Modules on top of a robot plug into three panel sockets, which need a support just under a window in the plastic lid. Datum is the window's middle, with heights from the lid's outer top face. The window is 40 mm across the robot and 120 mm along it, and the lid's inside is 3.3 mm down. A steel wall runs lengthwise, its inner face 48 mm outboard. The wall's top edge is 42 mm down, and it has two M4 threads 60 mm down, 42 mm to each side. The sockets have threads of M16, M20 and M24, flanges of 21, 25 and 29 mm, and hexagon nuts of 19, 24 and 28 mm across flats. Users push plugs in with up to 100 N. The support is visible through the window and should close it. One per robot, 400 a year.

An angle of 2 mm steel does the job: a shelf under the window and a leg down the wall. A plug pushed in with 100 N at 48 mm from the wall bends the 132 mm wide sheet with 4.8 N m, or 59 MPa at the screw holes. It is laser-cut, bent once and powder-coated black, as it shows.

The shelf's top lies 6 mm below the lid's face, so 2.7 mm clear of the lid's inside. It reaches 6 mm past the window at both ends and 8 mm past its inboard edge, so nobody looks into the robot.

The three holes, 16.3, 20.3 and 24.3 mm, stand in a row at -38, -4 and 34 mm. That leaves room to turn the nuts and centres the outer flanges in the window. The leg is 64 mm long, with 4.5 mm holes for the two M4 screws.

The part in FreeCAD (millimetres):

```python
"""Socket plate. The origin is under the window's middle, on the shelf's top, 6 mm below the lid's outer face; +x points to the wall.
HEIGHT and the heights in SOCKET_SCREWS count from the floor."""

import math

import FreeCAD as App
import Part
from FreeCAD import Vector

CLEAR = {3: 3.4, 4: 4.5, 5: 5.5, 6: 6.6, 8: 9, 10: 11}
HEIGHT = 352
SOCKET_AT, SOCKET_WINDOW = (172, -98), (40, 120)  # sockets for the top module
FRAME_T = 4
WALL_X = 224
TRAY_T = 2
SOCKET_Z, SOCKET_SCREWS = HEIGHT - 6, [(-42, 292), (42, 292)]
SOCKETS = {"Stop socket": (-38, 16), "Module socket": (-4, 20), "Network socket": (34, 24)}  # along the plate, thread
X, Y, Z = Vector(1, 0, 0), Vector(0, 1, 0), Vector(0, 0, 1)

back = WALL_X - FRAME_T - SOCKET_AT[0]
front = -28
bottom = SOCKET_SCREWS[0][1] - 10 - SOCKET_Z
half = SOCKET_WINDOW[1] / 2 + 6

# Sheet of thickness TRAY_T, bent on an inside radius of TRAY_T
inner, outer = TRAY_T, 2 * TRAY_T
bend = Vector(back - outer, -half, -outer)
diagonal = Vector(math.sqrt(0.5), 0, math.sqrt(0.5))

a = Vector(back, -half, bottom)
b = bend + X * outer
c = bend + Z * outer
d = Vector(front, -half, 0)
e = Vector(front, -half, -TRAY_T)
f = bend + Z * inner
g = bend + X * inner
h = Vector(back - TRAY_T, -half, bottom)

section = Part.Wire([
    Part.makeLine(a, b),
    Part.Arc(b, bend + diagonal * outer, c).toShape(),
    Part.makeLine(c, d),
    Part.makeLine(d, e),
    Part.makeLine(e, f),
    Part.Arc(f, bend + diagonal * inner, g).toShape(),
    Part.makeLine(g, h),
    Part.makeLine(h, a),
])
plate = Part.Face(section).extrude(Y * (2 * half))

# The four free corners: the only edges as long as the sheet is thick
corners = [edge for edge in plate.Edges if abs(edge.Length - TRAY_T) < 1e-6]
plate = plate.makeFillet(5, corners)

holes = [Part.makeCylinder((thread + 0.3) / 2, TRAY_T + 2, Vector(0, y, -TRAY_T - 1), Z)
         for y, thread in SOCKETS.values()]
holes += [Part.makeCylinder(CLEAR[4] / 2, TRAY_T + 2, Vector(back - TRAY_T - 1, y, z - SOCKET_Z), X)
          for y, z in SOCKET_SCREWS]
plate = plate.cut(holes)

result = plate
Part.show(result)
```
